- Keeps dust and fingers off an optical encoder, and steadies its board against the plug. It must come off without undoing screws.
- Datum: the base plate's upper face and the shaft's axis.
- Base plate: 2 mm thick, flat on the motor's back, 14.6 mm radius about the shaft, square toward -x, where it ends at 25.6. A curved lip on it has a 13.95 mm outer radius. A sill 16.8 wide and 1.7 high stands on it at the front, from x = -24.4 to -25.5.
- Two openings in the plate at x = -9, 4.3 mm long, from y = 11.1 to 13.3 on each side. At their inner edge is a ledge 0.8 mm thick with a recess under it.
- Inside: the sensor's ears, 26.7 across and from x = -11.6 to -17.4, with screw heads up to 12.1. A code disc 25 across turns from 5.1 to 5.3 up, close inside the two openings. The board, 24 wide and 1 thick, stands from x = -21.4 to -22.4 and up to 12.4.
- Its socket is 15 wide, from 6.7 to 10.5 up, and reaches x = -28.4.
- A 9.97 mm shaft turns through the top; a turning fitting, taken off first, starts at 17.

A clip-on shell in PC-ABS needs no screws, and the material is tough enough for hooks that bend.

The shell is 14 mm high with 1.3 mm walls and roof. That clears the board by 0.3 mm and stays 3 mm below the turning fitting. An 11 mm hole passes the shaft. The front window, 17.4 mm wide, is open at the rim, so the cover drops straight down past the projecting socket.

Two hooks hang from the roof, 4 mm wide and 1.3 mm thick, with 0.5 mm barbs that snap under the base's ledges. A rib ties each root to the wall. Above each barb is a window in the roof. The mould's steel passes through it to form the barb without a slide, and later a blade through it bends the hook free. The window reaches over the code disc's edge, so the blade must be no wider than 3 mm and keep to the window's end toward the socket, where it clears the disc.

As drawn, these two windows, each 4.8 by 1.8 mm, let dust fall on the disc, so the cover misses that need. A patch of adhesive tape must close each window once the cover is on; it is peeled off before the blade goes in.

Two forked ribs at y = ±10.8 straddle the board's top edge with 0.15 mm of play each side, so a pull on the plug doesn't load the sensor's pins alone.

CAD program (FreeCAD, mm):

```python
"""Encoder cover."""

import math
import FreeCAD as App
import Part
from FreeCAD import Vector

SHAFT_HOLE = 11
COVER_R, COVER_H, COVER_FRONT, COVER_LEAN, COVER_CORNER, COVER_EDGE = 15.4, 14, 26.4, 1.1, 2, 0.5
COVER_WALL, PLASTIC_DRAFT = 1.3, 0.7
WINDOW_W, WINDOW_H = 17.4, 11.4
HOOK_X, HOOK_Y, HOOK_W, HOOK_T, BARB, BARB_H = -9, 11.2, 4, 1.3, 0.5, 0.85
HOOK_WINDOW = 1.6
HOOK_LEDGE = 0.8
HOOK_RIB, MOULD_PLAY = 6, 0.15  # a rib ties the hook's root to the wall
SENSOR_L = 11.7
SENSOR_FRONT = 7.8
SENSOR_BACK = SENSOR_FRONT + SENSOR_L
RIB_T = 1
BOARD_T = 1
BOARD_X = -SENSOR_BACK - 1.9
STAY_Y, STAY_L, STAY_H, STAY_LEAD = 10.8, 2, 3, 0.5  # the cover's forked ribs hold the board against the plug's push and pull


def tan(degrees):
    return math.tan(math.radians(degrees))


def polygon(points):
    return Part.makePolygon(points + points[:1])


def drafted(outline, start, end, draft):
    """A prism between two heights; outline(inset) gives its corners, and it narrows from start to end."""
    levels = []
    for z, inset in ((start, 0), (end, abs(end - start) * tan(draft))):
        levels.append(polygon([Vector(x, y, z) for x, y in outline(inset)]))
    return Part.makeLoft(levels, True, True)


def oblong(x0, x1, y0, y1):
    return lambda i: [(x0 + i, y0 + i), (x1 - i, y0 + i), (x1 - i, y1 - i), (x0 + i, y1 - i)]


def encoder_outline(radius, front, corner, z):
    """Round about the shaft, square toward -x."""
    mid = corner * (1 - math.sqrt(0.5))  # from the square corner to the middle of its rounding
    a, b = Vector(0, radius, z), Vector(corner - front, radius, z)
    c, d = Vector(-front, radius - corner, z), Vector(-front, corner - radius, z)
    e, f = Vector(corner - front, -radius, z), Vector(0, -radius, z)
    curves = [
        Part.LineSegment(a, b),
        Part.Arc(b, Vector(mid - front, radius - mid, z), c),
        Part.LineSegment(c, d),
        Part.Arc(d, Vector(mid - front, mid - radius, z), e),
        Part.LineSegment(e, f),
        Part.Arc(f, Vector(radius, 0, z), a),
    ]
    return Part.Wire([curve.toShape() for curve in curves])


def cover_form(inset, height):
    """The cover's outside, or with an inset the room within; the front leans back."""
    levels = []
    for z in (0, height):
        levels.append(encoder_outline(COVER_R - inset - z * tan(PLASTIC_DRAFT), COVER_FRONT - inset - z * COVER_LEAN / COVER_H, COVER_CORNER - inset, z))
    form = Part.makeLoft(levels, True, True)
    return form.makeFillet(COVER_EDGE, [e for e in form.Edges if e.CenterOfMass.z > height - 0.01])


def cover_window():
    return drafted(oblong(-COVER_FRONT - 2, -COVER_FRONT + 4, -WINDOW_W / 2, WINDOW_W / 2), 0, WINDOW_H, PLASTIC_DRAFT)


HOOK_CATCH = -HOOK_LEDGE - MOULD_PLAY  # the barb's face, below the cover's rim


def hook_window():
    """The way of the steel that forms the barb, down through the roof."""
    lean = (COVER_H - HOOK_CATCH) * tan(PLASTIC_DRAFT)
    return drafted(oblong(HOOK_X - HOOK_W / 2 - 0.4, HOOK_X + HOOK_W / 2 + 0.4, HOOK_Y - HOOK_WINDOW, HOOK_Y + lean), COVER_H, HOOK_CATCH, PLASTIC_DRAFT)


def both_sides(shape):
    return [shape, shape.mirror(Vector(0, 0, 0), Vector(0, 1, 0))]


roof, tip = COVER_H - COVER_WALL, HOOK_CATCH - BARB_H
hook = drafted(oblong(HOOK_X - HOOK_W / 2, HOOK_X + HOOK_W / 2, HOOK_Y - BARB - 0.2, HOOK_Y + HOOK_T + 0.2), roof, tip, PLASTIC_DRAFT)
hook = hook.fuse(drafted(oblong(HOOK_X - RIB_T / 2, HOOK_X + RIB_T / 2, HOOK_Y + HOOK_T / 2, COVER_R - COVER_WALL / 2), roof, roof - HOOK_RIB, PLASTIC_DRAFT))
# the barb's lead-in
lead_in = [(HOOK_Y - 1, tip), (HOOK_Y + 0.05, tip), (HOOK_Y - BARB - 0.05, HOOK_CATCH - 0.15), (HOOK_Y - 1, HOOK_CATCH - 0.15)]
lead_in = Part.Face(polygon([Vector(HOOK_X - HOOK_W, y, z) for y, z in lead_in]))
hook = hook.cut(lead_in.extrude(Vector(2 * HOOK_W, 0, 0)))

foot, half = roof - STAY_H, BOARD_T / 2 + MOULD_PLAY
stay = drafted(oblong(COVER_LEAN + COVER_WALL / 2 - COVER_FRONT, BOARD_X + STAY_L, -RIB_T / 2, RIB_T / 2), roof, foot, PLASTIC_DRAFT)
side = [(half + STAY_LEAD, foot), (half + 0.03, foot + 2 * STAY_LEAD), (half, roof)]
slot = side + [(-x, z) for x, z in reversed(side)]
slot = Part.Face(polygon([Vector(BOARD_X - BOARD_T / 2 + x, -RIB_T, z) for x, z in slot]))
stay = stay.cut(slot.extrude(Vector(0, 2 * RIB_T, 0)))

cover = cover_form(0, COVER_H)
cover = cover.cut(cover_form(COVER_WALL, roof))
cover = cover.cut(cover_window())
for part in both_sides(hook):
    cover = cover.fuse(part)
for window in both_sides(hook_window()):
    cover = cover.cut(window)
for y in (-STAY_Y, STAY_Y):
    for part in stay.Solids:
        cover = cover.fuse(part.translated(Vector(0, y, 0)))
cover = cover.cut(Part.makeCylinder(SHAFT_HOLE / 2, COVER_WALL, Vector(0, 0, roof)))

result = cover.removeSplitter()
Part.show(result)
```
